Second-stage wheel in the reduction of a robot's main axes; three per robot, 4,500 a year. It runs in oil and reverses constantly.

Distances run along the shaft from the shoulder it sits against:
- Driving pinion: 23 teeth, module 1.5, 20°, on 90 mm centres, covering 0 to 24 mm.
- Shaft seat: ground to 30.015 mm, with an 8 × 7 × 20 mm key standing 3 mm proud.
- In one of the three places the shoulder is a roller bearing's inner ring, 40 mm across. Its outer ring, 62 mm across, is level with it and must not be touched.
- The next bearing begins at 27 mm.
- Torque: 152 N m rated, 385 N m peak.
- The shop cannot grind teeth after hardening, yet the teeth must run true to the shaft.

Centres of 90 mm at module 1.5 leave 97 teeth for the wheel. At peak they carry 385 / 0.0728 = 5.3 kN, spread over a 22 mm face that stays within the pinion's length.

Case-hardening the whole wheel would distort it, and the flanks could not be put right. So I turn and hob it from tempered 42CrMo4 and harden only the teeth by induction. The bore is then ground true to the pitch circle.

The bore is 29.975 mm, a shrink fit of 0.04 mm on the shaft. At a friction of 0.12 that grips about 500 N m nominally, more than the peak. The key backs it up where tolerances loosen the fit. The keyway runs right through, so it can be broached.

A collar 40 mm across and 1 mm high stands on the shoulder side. It touches only the bearing's inner ring and holds the toothed disc clear of the outer one. With the collar the wheel is 23 mm long, 4 mm short of the next bearing.

The keyway sets the collar's width. Its floor lies 18.3 mm from the axis and its corners 18.73 mm. A collar 37 mm across reaches only 18.5 mm, so the broach would leave a sliver of it at most 0.2 mm thick, which can break off into the oil. At 40 mm, as wide as the inner ring, the collar keeps a wall of at least 1.27 mm round the keyway, or 0.77 mm at its chamfered edge, and nothing has to be filed away.

The model, in build123d:

```python
"""Slow gear."""

import math
from collections import namedtuple
from functools import cache
from build123d import *

def polar(radius, angle, centre=(0, 0)):
    return centre[0] + radius * math.cos(math.radians(angle)), centre[1] + radius * math.sin(math.radians(angle))


BACKLASH = 0.03
Gear = namedtuple("Gear", "module teeth shift backlash", defaults=[0, BACKLASH])
Key = namedtuple("Key", "width height length sink")
Round = namedtuple("Round", "start outside inside ground centre", defaults=[(), (), False])
PRESS = 0.04
SNUG = 0.015
LEAD_IN = 0.5
AXES = {"x": Axis.X, "y": Axis.Y, "z": Axis.Z}
SLOW_WHEEL = Gear(1.5, 97)
KEY_8 = Key(8, 7, 20, 4)
# The collar is as wide as the bearing's inner ring, so that the keyway leaves a sound wall in it
SLOW_GEAR = Round(0, [(40, 1), (SLOW_WHEEL, 23)], [(30 + SNUG - PRESS, 23)], [30 + SNUG - PRESS])


def outline(corners):
    """A polygon of (u, v, corner radius)."""
    area = sum(a[0] * b[1] - a[1] * b[0] for a, b in zip(corners, [*corners[1:], corners[0]]))
    with BuildSketch() as sketch:
        Polygon(*[c[:2] for c in corners[::1 if area > 0 else -1]], align=None)
        for u, v, radius in corners:
            if radius:
                fillet(sketch.vertices().sort_by_distance((u, v))[0], radius)
    return sketch.sketch


def discs(diameter, *points):
    with BuildSketch() as sketch:
        with Locations(*(points or [(0, 0)])):
            Circle(diameter / 2)
    return sketch.sketch


def oblong(u0, u1, v0, v1, radius=0):
    return outline([(u0, v0, radius), (u1, v0, radius), (u1, v1, radius), (u0, v1, radius)])


def level(axis, at):
    """The sketch plane across an axis: its u and v are the other two of x, y, z in their order."""
    return {"x": Plane.YZ.offset(at), "y": Plane.XZ.offset(-at), "z": Plane.XY.offset(at)}[axis]


def pad(sketch, axis, start, end, edges=(0, 0), mode=Mode.ADD, taper=0):
    """Extrudes a sketch along an axis; edges: the radii round its start and its end."""
    way = AXES[axis]
    with BuildPart(mode=Mode.PRIVATE) as block:
        extrude(level(axis, start) * sketch, abs(end - start), dir=way.direction * (end - start), taper=taper)
        for radius, side in zip(edges, (0, -1) if end > start else (-1, 0)):
            if radius:
                fillet(block.edges().group_by(way)[side], radius)
    add(block.part, mode=mode)


def pocket(sketch, axis, start, end, edges=(0, 0), taper=0):
    pad(sketch, axis, start, end, edges, Mode.SUBTRACT, taper)


def spin(corners, place=Location(), mode=Mode.ADD):
    """Revolves a section of (radius, z) or (radius, z, corner radius) about the z axis of a place."""
    section = place * (Plane.XZ * outline([(*c, 0)[:3] for c in corners]))
    revolve(section, Axis.Z.located(place), mode=mode)


def mouths(holes, depth=0):
    """A place for each hole, so deep under its mouth, with z pointing out of it."""
    plane = level(holes.axis, holes.at - holes.side * depth)
    out = AXES[holes.axis].direction * holes.side
    return [Plane(plane.from_local_coords(p), plane.x_dir, out).location for p in holes.points]


def has_lead_in(holes):
    """A seat that holds an O-ring, or that a chamfer mill cannot reach, begins with a shallow step instead."""
    return holes.kind in ("seat", "ream") and holes.steps[0][1] >= 2


def bore(table, place=Location()):
    """Cuts a table of holes; seats and reamed holes get a lead-in."""
    for holes in table.values():
        lead = LEAD_IN if has_lead_in(holes) else 0
        section, top = [(0, 0)] + ([(holes.steps[0][0] / 2 + lead, 0)] if lead else []), lead
        for diameter, depth in holes.steps:
            section += [(diameter / 2, -top), (diameter / 2, -depth)]
            top = depth
        with BuildPart(mode=Mode.PRIVATE) as tool:
            spin([*section, (0, -top)])
        add([place * at * tool.part for at in mouths(holes)], mode=Mode.SUBTRACT, clean=False)


def tip_diameter(size):
    return size.module * (size.teeth + 2 + 2 * size.shift) if isinstance(size, Gear) else size


def root_diameter(gear):
    return tip_diameter(gear) - 4.5 * gear.module


def half_tooth(gear, radius):
    """Half the angle that a 20 degree involute tooth spans at a radius."""
    pitch, pressure = gear.module * gear.teeth / 2, math.radians(20)
    here = math.acos(min(1, pitch * math.cos(pressure) / radius))
    thick = gear.module * (math.pi / 2 + 2 * gear.shift * math.tan(pressure)) - gear.backlash
    return math.degrees(thick / 2 / pitch + math.tan(pressure) - pressure - math.tan(here) + here)


@cache
def toothed(gear, clearance=0):
    """Each flank is an arc; a pinion's is two."""
    root, tip, arcs = root_diameter(gear) / 2, tip_diameter(gear) / 2 + clearance, 2 if gear.teeth < 30 else 1
    radii = [root + (tip - root) * k / (2 * arcs) for k in range(2 * arcs + 1)]
    with BuildSketch() as sketch:
        edges = []
        for k in range(gear.teeth):
            rise, fall, onward = ([polar(r, 360 * n / gear.teeth + s * half_tooth(gear, r)) for r in radii] for n, s in ((k, -1), (k, 1), (k + 1, -1)))
            for flank, then in ((rise, fall[-1]), (fall[::-1], onward[0])):
                edges += [*(Edge.make_three_point_arc(*flank[2 * n:2 * n + 3]) for n in range(arcs)), Edge.make_line(flank[-1], then)]
        add(Face(Wire(edges)))
    return sketch.sketch


def contour(start, steps, inside=False):
    """The (radius, z) line of a row of steps, with a lead-in on each outer corner."""
    radii, line = [tip_diameter(size) / 2 for size, _ in steps], []
    sign = -1 if inside else 1
    for k, (size, end) in enumerate(steps):
        r, corners = radii[k], []
        for near, z, way in ((k - 1, start, 1), (k + 1, end, -1)):
            proud = not 0 <= near < len(steps) or sign * (r - radii[near]) > LEAD_IN + 0.2
            broken = proud and r and not isinstance(size, Gear)
            corners += [(r - sign * LEAD_IN, z), (r, z + way * LEAD_IN)][::way] if broken else [(r, z)]
        line, start = line + corners, end
    return line


def teeth_of(piece):
    """The gear of a round piece, and where its teeth begin and end."""
    starts = [piece.start, *(z for _, z in piece.outside)]
    return next(((size, start, end) for (size, end), start in zip(piece.outside, starts) if isinstance(size, Gear)), None)


def turn(piece, lines=None):
    """Revolves a round piece, with its spur teeth or spline."""
    end, teeth = piece.outside[-1][1], teeth_of(piece)
    outer, inner = lines or (contour(piece.start, piece.outside), contour(piece.start, piece.inside or [(0, end)], True))
    if teeth:
        tip, rim = tip_diameter(teeth[0]), root_diameter(teeth[0]) - 0.1
        outer = [(rim / 2 if r == tip / 2 else r, z) for r, z in outer]
        pad(toothed(teeth[0]) - discs(rim), "z", *teeth[1:])
    spin(outer + inner[::-1])


def cone_point(bevel, height, share=1):
    """(radius, z) so high above the pitch cone at the heel, drawn in toward the apex by share."""
    cone = math.atan2(bevel.teeth, bevel.mate)
    return share * (bevel.module * bevel.teeth / 2 + height * math.cos(cone)), share * (bevel.module * bevel.mate / 2 - height * math.sin(cone))


def bevel_sizes(bevel):
    """Addendum, dedendum, and the toe's share of the cone distance."""
    return bevel.module * (0.95 + bevel.shift), bevel.module * (1.15 - bevel.shift), 1 - bevel.face / math.hypot(*cone_point(bevel, 0))


def bevel_flank(bevel):
    """One flank of the tooth gap on +x at the heel, from the root to over the tip."""
    cone = math.atan2(bevel.teeth, bevel.mate)
    spur = Gear(bevel.module, bevel.teeth / math.cos(cone), bevel.shift)
    pitch, (over, under, _), points = spur.module * spur.teeth / 2, bevel_sizes(bevel), []
    for k in range(5):
        radius = pitch - under + (over + under + 0.3) * k / 4
        high, wide = polar(radius, 180 / spur.teeth - half_tooth(spur, radius))
        x, z = cone_point(bevel, high - pitch)
        points.append(Vector(x, wide, z))
    return points


def bevel_blank(bevel, piece):
    """The outer and inner (radius, z) lines of a bevel gear with its shank."""
    over, under, toe = bevel_sizes(bevel)
    front, tip, back = cone_point(bevel, over, toe), cone_point(bevel, over), cone_point(bevel, -under - (2.5 if bevel.teeth >= 2 * bevel.mate else 1))[1]
    neck = piece.outside[0][0] / 2
    outer = [front, tip, (tip[0], back), (neck, back), *contour(back, piece.outside)[2:]]
    if piece.inside:
        return outer, contour(front[1], piece.inside, True)
    dish, floor = cone_point(bevel, -under, toe)
    hollow = [(math.ceil(dish), front[1]), (math.ceil(dish), floor + 1), (0, floor + 1)] if bevel.teeth > bevel.mate else [(0, front[1])]
    return outer, [*hollow, (0, piece.outside[-1][1])]


def turn_bevel(bevel, piece):
    outer, inner = bevel_blank(bevel, piece)
    turn(piece, (outer, inner))
    flank, crest = bevel_flank(bevel), cone_point(bevel, 2 * bevel.module)
    gap = [*flank, Vector(crest[0], 0, crest[1]), *(Vector(p.X, -p.Y, p.Z) for p in flank[::-1])]
    with BuildPart(mode=Mode.PRIVATE) as cutter:
        loft([Face(Wire.make_polygon([p * (z / p.Z) for p in gap])) for z in (outer[0][1] - 0.5, outer[2][1])], ruled=True)
    add([Rot(0, 0, 360 * (k + 0.5) / bevel.teeth) * cutter.part for k in range(bevel.teeth)], mode=Mode.SUBTRACT, clean=False)


def keyway_reach(key, diameter):
    return diameter / 2 + key.height - key.sink + 0.3


def keyway(key, diameter, start, end):
    """A keyway through a hub, on +x."""
    pocket(oblong(0, keyway_reach(key, diameter), -key.width / 2, key.width / 2), "z", start, end)


SLOW_KEY = (KEY_8, 30, 199)
piece = SLOW_GEAR
key = SLOW_KEY
bevel = None
holes = None

with BuildPart() as part:
    turn_bevel(bevel, piece) if bevel else turn(piece)
    keyway(*key[:2], (piece.start or 0) - 1, piece.outside[-1][1] + 1)
    bore(holes or {})

result = part.part
```
